- Left half of a walking toy's gearbox; it closes over gears, motor and crank shaft.
- Datum: the hip rod's axis at the joint with the right half. X rearward, Y up, Z left.
- Steel, fixed in the right half: hip rod 3 mm (0, 0); link rod 2.5 mm (10, -6.5); gear pins 2 mm, ending at Z = 10.8, at (10.25, 5.2) and (10.75, 15).
- Gears end at Z = 6 on the hip rod, 7.8 on the lower pin, 1.6 on the upper.
- Crank (0, 11.5): shaft 3.6 mm up to Z = 7.7, then hub 5.4 mm with a 0.3 mm chamfer, its disc from Z = 9.5; 61 N with a leg held at mid stroke.
- Motor 20 × 15 × 25 mm, upright at X = 10.75, face at Y = 28.2; end bosses 6 and 10 mm.
- Right half's 4.4 mm screw bosses, for 2.3 × 8 mm screws from the left, end at Z = 6.5: (14.9, -5.6), (-0.4, 24.6), (-0.8, 49.9).
- A lever sweeps an 18 mm radius about the hip, to Z = 14.1. Wires pass above it.
- 100,000 a year.

Four steel parts must enter this half at once, although two mouldings never agree exactly. So it grips none of them. The gear pins and hip rod get 0.1 mm of room and the link rod, which carries no gear, 0.15 mm. All four holes have lead-ins.

It is moulded in ABS with 1.3 mm walls. Bosses inside reach to Z = 6.2 on the hip rod and 1.8 on the upper pin, and so hold the gears endways with 0.2 mm. Outside, bosses 1.4 mm high on the hip rod and 2.6 mm on the others support pins and rods over more of their length.

The crank's hub runs in a 5.5 mm hole, greased. Between the lead-ins they touch over 1 mm: 61/(5.4 × 1.0) = 11 MPa. A smaller guide behind it centres the shaft until the crank is on.

The motor's end bosses sit in half-round notches. Its round side is wider than the case and stands in a window in the wall. Endways the seat narrows with its draft from 25.4 mm at the joint to 25.2 mm near the floor, and the window is 25.24 mm long. That leaves 0.2 mm, for a can and a moulding that are each 0.1 mm out; a seat of 25.0 mm near the floor would keep the halves from closing with either. The room lies below the motor, where the rib is 0.9 mm thick at its edge; a rib of 1.1 mm would take it up. The right half's designer is asked to lower the same rib's upper face and the window's lower end by 0.2 mm too, or the can still binds there.

A curved hood at 19 mm radius rises to Z = 13.8 and keeps the wires off the lever. Pockets of 4.6 mm take the screw bosses with 0.2 mm of room; the gear pins and hip rod, with 0.1 mm, line up the halves.

The model, in CadQuery:

```python
"""Gearbox left. Axes as in the brief, but the hip rod's axis lies at X = -8, Y = 91."""

import math
import cadquery as cq


def tan(degrees):
    return math.tan(math.radians(degrees))


def polar(r, degrees, about=(0, 0)):
    return (about[0] + r * math.cos(math.radians(degrees)), about[1] + r * math.sin(math.radians(degrees)))


TAPER = 0.8
RIB = 1.15
SLIP = 0.1  # steel pins and rods: pressed into one half of the gearbox, sliding into the other
LINK_SLIP = 0.15  # the link rod carries no gear, so it has more room
CLOSE = 0.1  # bearings of the gears and pivots of the legs, greased
PLAY = 0.2  # between mouldings that move
LEAD = 0.3  # chamfers on pegs, pins and bores
CLEAR_D = 2.5
BOSS_D = 4.4
HIP = (-8, 91)
MODULE = 0.5
CROWN_PINION = 9
SECOND_TEETH = 30
SECOND_PINION = 10
THIRD_TEETH = 36
THIRD_PINION = 11
OUTPUT_TEETH = 35
STAGE = MODULE * (THIRD_PINION + OUTPUT_TEETH) / 2
SECOND_WAY, CROWN_WAY = 27, 87
CRANK = polar(STAGE, 90, HIP)
SECOND = polar(MODULE * (SECOND_PINION + THIRD_TEETH) / 2, SECOND_WAY, HIP)
CROWN = polar(MODULE * (CROWN_PINION + SECOND_TEETH) / 2, CROWN_WAY, SECOND)
MOTOR_FACE = CROWN[1] + 13.2  # 130-size motor: can 20 x 15 x 25, shaft 2
MOTOR_L = 25
MOTOR_FLATS = 15
MOTOR_ROOM = 0.2  # endways, below the motor: can and moulding may each be 0.1 out
CASE_IN, CASE_WALL, CASE_ROUND = 8, 1.3, 0.65  # CASE_ROUND: where the walls meet the floor, inside
CASE_OUT = CASE_IN + CASE_WALL
THIRD_TOP = 6  # this gear ends in its wheel's side, and runs on a boss of the case that leaves the gate's scar free
CASE_TOP = MOTOR_FACE + MOTOR_L + 0.1
CASE = ((-17.9, 81.1, 9.9), (10.45, 81.1, 5), (10.45, CASE_TOP), (-12.4, CASE_TOP, 2), (-12.4, 119, 3), (-17.9, 109, 6))
CASE_SCREWS = ((6.9, 85.4), (-8.4, 115.6), (-8.8, 140.9))
CASE_JOINT = 6.5  # where the screw bosses meet
PIN_D = 2
GEAR_PIN_L = 21.6
HIP_ROD_D = 3
LINK_ROD_D = 2.5
PIN_BOSS, HIP_BOSS, SHAFT_GUIDE = 11.9, 10.7, (6.4, 7.5)  # how far the case's bosses reach
HOOD_R, HOOD_WAYS, HOOD_TOP = 19, (60, 76, 92, 108), 13.8  # a hood on each side parts crank and lever from the leads above
SHAFT_D = 3.6
CRANK_HUB_D = 5.4
LINK_OFFSET = (10, -6.5)
LINK_TOP = (HIP[0] + LINK_OFFSET[0], HIP[1] + LINK_OFFSET[1])


def outline(points):
    """A closed wire through corners (X, Y), or (X, Y, radius) where they are rounded."""
    arcs = []
    for a, b, c in zip((points[-1], *points), points, (*points[1:], points[0])):
        r = b[2] if len(b) > 2 else 0
        a, b, c = (cq.Vector(p[0], p[1]) for p in (a, b, c))
        u, v = (a - b).normalized(), (c - b).normalized()
        half = math.acos(max(u.dot(v), -1)) / 2
        reach = r / math.tan(half)
        arcs.append((r, b + u * reach, b + (u + v).normalized() * (r / math.sin(half) - r), b + v * reach))
    path = cq.Workplane("XY").moveTo(arcs[0][3].x, arcs[0][3].y)
    for r, start, middle, end in arcs[1:] + arcs[:1]:
        path = path.lineTo(start.x, start.y)
        if r:
            path = path.threePointArc((middle.x, middle.y), (end.x, end.y))
    return path.close()


def widened(points, by):
    """The corners of an outline that lies so far outside this one."""
    area = sum(a[0] * b[1] - a[1] * b[0] for a, b in zip(points, (*points[1:], points[0])))
    out = []
    for a, b, c in zip((points[-1], *points), points, (*points[1:], points[0])):
        u, v = (cq.Vector(q[1] - p[1], p[0] - q[0]).normalized() * math.copysign(1, area) for p, q in ((a, b), (b, c)))
        move = (u + v) * (by / (1 + u.dot(v)))
        radius = max(b[2] + by * math.copysign(1, u.cross(v).z * area), 0.3) if len(b) > 2 else 0
        out.append((b[0] + move.x, b[1] + move.y, *((radius,) if radius else ())))
    return out


def oblong(x, y, w, h):
    """The corners of a rectangle about its middle."""
    return [(x + i * w / 2, y + j * h / 2) for i, j in ((-1, -1), (1, -1), (1, 1), (-1, 1))]


def prism(points, z0, z1, draft):
    """A sharp-cornered outline from z0 to z1; it narrows on the way, or widens if the draft is negative."""
    low = [cq.Vector(x, y, z0) for x, y in points]
    high = [cq.Vector(x, y, z1) for x, y in widened(points, -(z1 - z0) * tan(draft))]
    walls = [list(loop) for loop in zip(low, low[1:] + low[:1], high[1:] + high[:1], high)]
    faces = [cq.Face.makeFromWires(cq.Wire.makePolygon(loop, close=True)) for loop in (low, high, *walls)]
    return cq.Solid.makeSolid(cq.Shell.makeShell(faces))


def post(at, d, z0, z1, draft=0.0):
    """A round of diameter d at z0 that widens by its draft toward z1."""
    foot, high = cq.Vector(at[0], at[1], z0), z1 - z0
    if draft:
        return cq.Solid.makeCone(d / 2, d / 2 + high * tan(draft), high, foot)
    return cq.Solid.makeCylinder(d / 2, high, foot)


def bore(at, d, mouth, end):
    """A hole with a lead-in at its mouth."""
    r, way = d / 2, math.copysign(1, end - mouth)
    profile = ((0, -0.05), (r + LEAD + 0.05, -0.05), (r, LEAD), (r, abs(end - mouth)), (0, abs(end - mouth)))
    return (
        cq.Workplane("XZ", origin=(at[0], at[1], mouth))
        .polyline([(x, way * z) for x, z in profile])
        .close()
        .revolve(360, (0, 0), (0, 1))
    )


def case_form():
    """The outside of a gearbox half, rounded all along its floor."""
    plan = [(x, y, *(r or [CASE_WALL + 0.2])) for x, y, *r in widened(CASE, CASE_WALL)]
    return outline(plan).extrude(CASE_OUT, taper=TAPER).faces(">Z").edges().fillet(CASE_WALL)


def motor_notches():
    """Seats for the motor's front and rear bearing bosses."""
    return [
        cq.Workplane("XZ", origin=(CROWN[0], MOTOR_FACE - 2, 0)).circle(6.1 / 2).extrude(-3),
        cq.Workplane("XZ", origin=(CROWN[0], MOTOR_FACE + MOTOR_L - 1, 0)).circle(10.1 / 2).extrude(-4),
    ]


floor, flat = CASE_IN + 0.5, CROWN[0] - MOTOR_FLATS / 2
pins = [(at, PIN_D, PIN_BOSS) for at in (CROWN, SECOND)]
rods = [(HIP, HIP_ROD_D, HIP_BOSS), (LINK_TOP, LINK_ROD_D, PIN_BOSS)]
bay = (CROWN[0], MOTOR_FACE + (MOTOR_L - MOTOR_ROOM) / 2)
hood = [*(polar(HOOD_R, turn, HIP) for turn in HOOD_WAYS), *(polar(HOOD_R + RIB, turn, HIP) for turn in HOOD_WAYS[::-1])]

room = (
    outline(CASE)
    .extrude(CASE_IN, taper=TAPER)
    .cut(cq.Workplane(obj=prism(oblong(CROWN[0] + 0.2, MOTOR_FACE - 0.65 - MOTOR_ROOM / 2, MOTOR_FLATS + 1, 1.1 - MOTOR_ROOM), 0, floor, -TAPER)))
    .cut(cq.Workplane(obj=prism(oblong(flat - 0.65, MOTOR_FACE + 7.9, 1, 18.2), 0, floor, -TAPER)))
    .edges(">Z")
    .fillet(CASE_ROUND)
)

half = case_form().cut(room)

bosses = [post(at, d + 2.6, floor, top, -1) for at, d, top in (*pins, *rods)]
bosses += [prism(hood, floor, HOOD_TOP, 0.6)]
# the guide centres the crank shaft's end until its crank is on
bosses += [
    post(CROWN, BOSS_D, 1.8, floor, TAPER),
    post(HIP, HIP_ROD_D + 2.6, THIRD_TOP + PLAY, floor, 1),
    post(CRANK, CRANK_HUB_D + 2.4, SHAFT_GUIDE[0], floor, 1),
]
bosses += [post(at, BOSS_D + 1.6, CASE_JOINT - 0.8, floor, 1) for at in CASE_SCREWS]
for boss in bosses:
    half = half.union(boss)

holes = [hole for at in CASE_SCREWS for hole in (post(at, CLEAR_D, 0, 12), post(at, BOSS_D + PLAY, 0, CASE_JOINT))]
holes += [bore(at, d + SLIP, 1.8 if at == CROWN else CASE_IN, GEAR_PIN_L / 2 + PLAY) for at, d, top in pins]
holes += [
    bore(HIP, HIP_ROD_D + SLIP, THIRD_TOP + PLAY, HIP_BOSS + 0.1),
    bore(LINK_TOP, LINK_ROD_D + LINK_SLIP, CASE_IN, PIN_BOSS + 0.1),
    bore(CRANK, SHAFT_D + 2 * PLAY, SHAFT_GUIDE[0], CASE_IN),
    bore(CRANK, CRANK_HUB_D + CLOSE, CASE_OUT, SHAFT_GUIDE[1]),  # for the crank's hub, with its lead-in outside
]
holes += motor_notches()
for hole in holes:
    half = half.cut(hole)

# the can's round side, and its ends
for width, z0, z1 in ((12.3, CASE_IN - 0.3, 12), (13.7, CASE_IN - CASE_ROUND, CASE_IN)):
    half = half.cut(cq.Workplane("XY", origin=(*bay, z0)).rect(width, MOTOR_L + MOTOR_ROOM + 0.04).extrude(z1 - z0))

result = half
```
